Both casters of a delivery robot hang on one crosswise beam that rocks about its middle, so that all four wheels stay on the ground. From the pivot's centre, the casters' round steel bearing housings, 34 mm across, stand upright 217 mm to each side and reach 25 mm up and down. A level pivot sleeve, 22 mm across and 40 long, passes through the middle from front to rear, with a bush flange 2 mm thick at each end. A saddle 45 mm wide inside and 90 long straddles the beam there, with its crown 29.3 mm above the pivot; its bends should stop the beam at about 5 degrees. Four small brackets stand on top, 105 and 150 mm to each side, on M5 screws. A lip can strike one caster with 500 N upward and 375 N rearward, in a line through the caster's axle, which lies 158 mm below the pivot and 45 mm behind it. One beam a year; keep it within 300 mm of the middle.

A rectangular tube gives flat faces for the brackets and walls to weld housings and sleeve into, so I saw it from 40 × 50 × 2.5 stock in S235. The 40 mm width isn't chosen for strength. Inside it measures 35 mm, which just lets the 34 mm housings pass between the side walls, and outside it leaves 2.5 mm a side in the saddle for the bushes' flanges.

With 50 mm of height the top corners meet the saddle's bends at 5 degrees, so no separate stop is needed.

At the middle, where the sleeve's hole weakens the walls, 500 N × 217 mm = 108 N m gives about 19 MPa. The rearward blow adds 81 N m, or about 26 MPa. The blow also twists the tube, by 375 N × 158 mm + 500 N × 45 mm = 82 N m, which is about 9 MPa of shear in its walls. All three together come to about 48 MPa, against a yield of 235 MPa.

The seats for the housings are milled 0.2 mm over size. The length of 482 mm leaves 7 mm of tube beyond them. Each bracket's screw has a wider hole in the lower wall, which admits a spacer that keeps the screw from crushing the tube.

The part in FreeCAD (millimetres):

```python
"""Rear beam."""

import FreeCAD as App
import Part
from FreeCAD import Vector

SIDES = (1, -1)  # left, right
CLEAR = {2.5: 2.9, 3: 3.4, 4: 4.5, 5: 5.5, 6: 6.6, 8: 9}
BEAM_L = 482
BEAM_W = 40
BEAM_H = 50
BEAM_WALL = 2.5
STEM_X = 217
BRACE_X = (-150, -105, 105, 150)
HEAD_TUBE_D = 34
SLEEVE_D = 22
TUBE_R = 4
BRACE_SPACER = (6, 8, BEAM_H - 2)


def rounded_bar(length, w, h, r):
    bar = Part.makeBox(length, w, h, Vector(-length / 2, -w / 2, -h / 2))
    long_edges = [e for e in bar.Edges if abs(e.BoundBox.XLength - length) < 0.01]
    return bar.makeFillet(r, long_edges)


def tube(length, w, h, wall):
    outer = rounded_bar(length, w, h, TUBE_R)
    inner = rounded_bar(length, w - 2 * wall, h - 2 * wall, TUBE_R - wall)
    return outer.cut(inner)


beam = tube(BEAM_L, BEAM_W, BEAM_H, BEAM_WALL)

holes = []
for s in SIDES:
    holes.append(Part.makeCylinder(HEAD_TUBE_D / 2 + 0.1, 2 * BEAM_H, Vector(s * STEM_X, 0, -BEAM_H)))
for x in BRACE_X:
    holes.append(Part.makeCylinder(CLEAR[5] / 2, 2 * BEAM_H, Vector(x, 0, -BEAM_H)))
    holes.append(Part.makeCylinder(BRACE_SPACER[1] / 2 + 0.1, BEAM_H, Vector(x, 0, -BEAM_H)))
holes.append(Part.makeCylinder(SLEEVE_D / 2 + 0.125, 2 * BEAM_W, Vector(0, -BEAM_W, 0), Vector(0, 1, 0)))

for hole in holes:
    beam = beam.cut(hole)

result = beam
Part.show(result)
```
